Rain must not creep in where a drone's lift-off canopy meets its belly pan, and this piece closes that joint. The canopy's edge, 1.5 mm thick and about 1.4 m long, follows a 282 x 248 mm oval with six lobes 46 mm wide reaching 186 mm from the centre, plus four 24 mm wide latch pads; the pan's upright wall stands 3 mm inside the oval, with lobes 40 mm wide to 177.5 mm, and a flat ledge lies outside it. With the canopy latched, 2.8 mm remains between ledge and edge. Four toggle latches, good for 150 N each, pull it down and are opened at every battery change, and 100 seals are needed a year.

The joint opens at every battery change, so the seal must spring back and stay on one side. I cut it from firm closed-cell foam with adhesive on the back, which sticks to the ledge. Closed cells do not soak up rain.

The foam is 4 mm thick, so the 2.8 mm gap squeezes it by 1.2 mm, or 30%. With a modulus of 0.3 MPa that gives 0.09 MPa under the canopy's 1.5 mm edge, or 0.135 N per millimetre. Over 1.4 m it comes to some 190 N, just under 50 N for each latch. That keeps the latches taut and is a third of what they can hold.

Its outer outline follows the canopy's edge, latch pads included, and its inner outline follows the pan's wall. The ring is laser-cut in one piece, so there is no butt joint to leak. Between the lobes it is only 3 mm wide; the wall guides it while it is stuck down.

The part in CadQuery (millimetres):

```python
"""Seal."""

import math
import cadquery as cq

ARM_BEARINGS = [0, 60, 120, 180, 240, 300]
SEAM_Z = 343
DOME = [(SEAM_Z, -142, 140, 124), (377, -139, 138, 121), (403, -132, 136, 115), (420, -119, 135, 104),
        (431, -96, 134, 84), (437, -48, 133, 58), (442, 4, 132, 43), (452, 36, 131, 34),
        (465, 56, 130, 28), (478, 72, 129, 25), (483, 82, 124, 18)]  # waterlines: z, nose, tail, half width
NOSE_FULLNESS, TAIL_FULLNESS = 2.4, 2.1  # 2 is an ellipse
HOOD_TIP, HOOD_HALF, HOOD_CORNER = 186, 23, 9
LATCH_SPOTS = [(120.5, -55, -16), (117, 55, 20), (-117, 55, 160), (-120.5, -55, 196)]  # x, y, bearing of the pad
LATCH_PAD_W = 24
HULL_INSET = 3
STUB_END, STUB_HALF, STUB_CORNER = 177.5, 20, 4
SEAL_T = 4


def turned(bearing):
    return cq.Location((0, 0, 0), (0, 0, 1), bearing)


PADS = [cq.Location((x, y, 0)) * turned(a) for x, y, a in LATCH_SPOTS]


def waterline(z, nose, tail, half):
    """The dome's outline at one height: full at the nose, slimmer at the tail."""
    points = []
    for turn in map(math.radians, range(90, 450, 15)):
        c, s = math.cos(turn), math.sin(turn)
        n = TAIL_FULLNESS if s > 0 else NOSE_FULLNESS
        r = (abs(c) ** n + abs(s) ** n) ** (-1 / n)
        points.append(cq.Vector(half * r * c, (nose + tail) / 2 + (tail - nose) / 2 * r * s, z))
    edge = cq.Edge.makeSpline(points, periodic=True, parameters=list(range(len(points) + 1)))
    return cq.Wire.assembleEdges([edge])


def rounded_rect(length, width, corner):
    return cq.Sketch().rect(length, width).vertices().fillet(corner).reset()


def plan(inset, end, half, corner):
    """The body from above: the dome's rim, set in, with a lobe for each arm."""
    _, nose, tail, width = DOME[0]
    return (
        cq.Sketch()
        .face(waterline(0, nose + inset, tail - inset, width - inset))
        .push([turned(a) * cq.Location((end - 40, 0, 0)) for a in ARM_BEARINGS])
        .face(rounded_rect(80, 2 * half, corner))
        .reset()
        .clean()
    )


def rim_plan():
    return (
        plan(0, HOOD_TIP, HOOD_HALF, HOOD_CORNER)
        .push([pad * cq.Location((-10, 0, 0)) for pad in PADS])
        .face(rounded_rect(20, LATCH_PAD_W, 4))
        .reset()
        .clean()
    )


def hull_plan():
    return plan(HULL_INSET, STUB_END, STUB_HALF, STUB_CORNER)


outside, inside = rim_plan(), hull_plan()
seal = (
    cq.Workplane("XY")
    .placeSketch(outside)
    .extrude(SEAL_T)
    .cut(cq.Workplane("XY").placeSketch(inside).extrude(SEAL_T))
)

result = seal
```
